Design the bracket that holds one axle bearing under the frame of a rail survey trolley. Forty a year are needed.

All sizes count from the axle's centre; "inward" is toward the trolley's middle.

1. Bearing: 15 x 32 x 9 mm, sealed. It slides in from one side and needs 0.1 mm of end play. Seen from that side, inward is to the left. A second bracket on the same shaft faces the other way, and keeps this bearing from sliding out.
2. A 21 mm ring turns with the shaft against the bearing's far side.
3. Above is a flat steel pad, its face 61 mm up, 25 mm wide, reaching from 22 mm outward to 85 mm inward.
4. The pad has 6 mm dowels, standing out 10 mm, at 4 and 68 mm inward. It has 6.6 mm holes at 12 mm outward and 20 mm inward, through which M6 screws reach 11 mm below it.
5. Loads: 1,300 N up or 630 N down, and 120 N along the track.
6. Wet, dusty track.

One bracket must place a bearing accurately and pass its load into a narrow pad. I mill it from 20 mm 6061-T6 plate, so seat, lip and outline come from one block without welding.

The seat is bored 32.01 mm and 9.1 mm deep, which gives the sliding fit and the 0.1 mm of play. Behind it a 27 mm bore leaves a lip under the outer ring and clears the turning 21 mm ring by 3 mm all round. A boss of 22 mm radius keeps 6 mm of wall outside the seat. At 1,300 N the seat sees 1,300 / (32 × 9) = 4.5 MPa.

The top follows the pad from 22 mm outward to 85 mm inward, and the tail tapers to an 8 mm toe. This long foot resists the 120 N along the track, which acts 61 mm below the pad. M6 threads go 15 mm deep. The dowel holes are 6.03 mm and 11 mm deep, so the bracket slips on by hand.

The part in build123d (millimetres):

```python
"""Left hanger."""

import math
from collections import namedtuple
from build123d import *

DOWN = (0, 0, -1)
FRONT = (0, -1, 0)
ON_BASE = (Align.CENTER, Align.CENTER, Align.MIN)
PITCH = {3: 0.5, 4: 0.7, 5: 0.8, 6: 1, 8: 1.25, 12: 1.5, 16: 1.5, 20: 1.5}  # M12 to M20 are fine threads
CLEAR = {3: 3.4, 4: 4.5, 5: 5.5, 6: 6.6, 8: 9}
SUNK_HEAD = 2.24  # ISO 10642 head, in diameters
DOWEL = 6
SLIP = 0.03
RING_FIT = 0.01
FLANGE_D = 170
AXLE_Z = FLANGE_D / 2
HANGER_T, HANGER_R, HANGER_TAIL, HANGER_TOE = 20, 22, 85, 8
HANGER_SCREW_Y, HANGER_DOWEL_Y = (-12, 20), (4, 68)  # from the axle toward the middle
SEAT_T = 6
END_FLOAT = 0.1
BEARING_D = 32
BEARING_W = 9
BEARING_LIP_D = 27
FLOOR_Z = 152
RIVET_NUT_HEAD = 7
FLOOR_UNDER = FLOOR_Z - AXLE_Z
HANGER_H = FLOOR_UNDER - SEAT_T
Hole = namedtuple("Hole", "kind at along size depth through")


def holes(kind, size, depth, spots, along=DOWN, through=False):
    """Drilled holes of one kind: "plain", "ream", "tap" (depth of the thread), "sunk" (for a screw of that size) or "rivet" (for a rivet nut)."""
    return [Hole(kind, tuple(spot), along, size, depth, through) for spot in spots]


def rod(diameter, start, end, mode=Mode.ADD):
    with Locations((0, 0, start)):
        Cylinder(diameter / 2, end - start, align=ON_BASE, mode=mode)


def drill(pattern):
    for hole in pattern:
        with Locations(Plane(origin=hole.at, z_dir=hole.along)):
            rod(CLEAR[hole.size] if hole.kind == "sunk" else hole.size, -1 if hole.through else 0, hole.depth, Mode.SUBTRACT)
            if hole.kind in ("sunk", "rivet"):
                head = (SUNK_HEAD * hole.size if hole.kind == "sunk" else RIVET_NUT_HEAD) / 2
                Cone(head, 1, head - 1, align=ON_BASE, mode=Mode.SUBTRACT)
            if hole.kind == "tap" and not hole.through:
                rod(hole.size - PITCH[hole.size], 0, hole.depth + 3 * PITCH[hole.size], Mode.SUBTRACT)


def outline(corners):
    """A polygon; a third number rounds that corner, or chamfers it if it is negative."""
    with BuildSketch() as sketch:
        Polygon(*[c[:2] for c in corners], align=None)
        for x, y, *edge in corners:
            if edge:
                corner = sketch.vertices().sort_by_distance((x, y, 0))[0]
                fillet(corner, edge[0]) if edge[0] > 0 else chamfer(corner, -edge[0])
    return sketch.sketch


def spin(section, mode=Mode.ADD):
    """Revolves (radius, z) corners about z."""
    revolve(Plane.XZ * outline(section), Axis.Z, mode=mode)


def tangent(point, radius, side):
    """Where a line from point touches a circle about the origin."""
    turn = math.atan2(point[1], point[0]) + side * math.acos(radius / math.hypot(*point))
    return radius * math.cos(turn), radius * math.sin(turn)


def hanger_holes(tail):
    screws, dowels = ([(tail * y, HANGER_H, HANGER_T / 2) for y in row] for row in (HANGER_SCREW_Y, HANGER_DOWEL_Y))
    return holes("tap", 6, 15, screws, FRONT) + holes("ream", DOWEL + SLIP, 11, dowels, FRONT)


tail = -1
boss = HANGER_R
pattern = ()

seat, lip = (BEARING_D + RING_FIT) / 2, HANGER_T - BEARING_W - END_FLOAT
with BuildPart() as part:
    with BuildSketch():
        with BuildLine():
            heel, toe = (-HANGER_R, HANGER_H), (HANGER_TAIL, HANGER_H - HANGER_TOE)
            top = Polyline(tangent(heel, boss, 1), heel, (HANGER_TAIL, HANGER_H), toe, tangent(toe, boss, -1))
            ThreePointArc(top @ 1, (0, -boss), top @ 0)
        make_face()
        if tail < 0:
            mirror(about=Plane.YZ, mode=Mode.REPLACE)
    extrude(amount=HANGER_T)
    spin([(0, 0), (BEARING_LIP_D / 2, 0), (BEARING_LIP_D / 2, lip), (seat, lip),
          (seat, HANGER_T - 0.5), (seat + 0.5, HANGER_T), (0, HANGER_T)], Mode.SUBTRACT)
    drill([*hanger_holes(tail), *pattern])

result = part.part
```
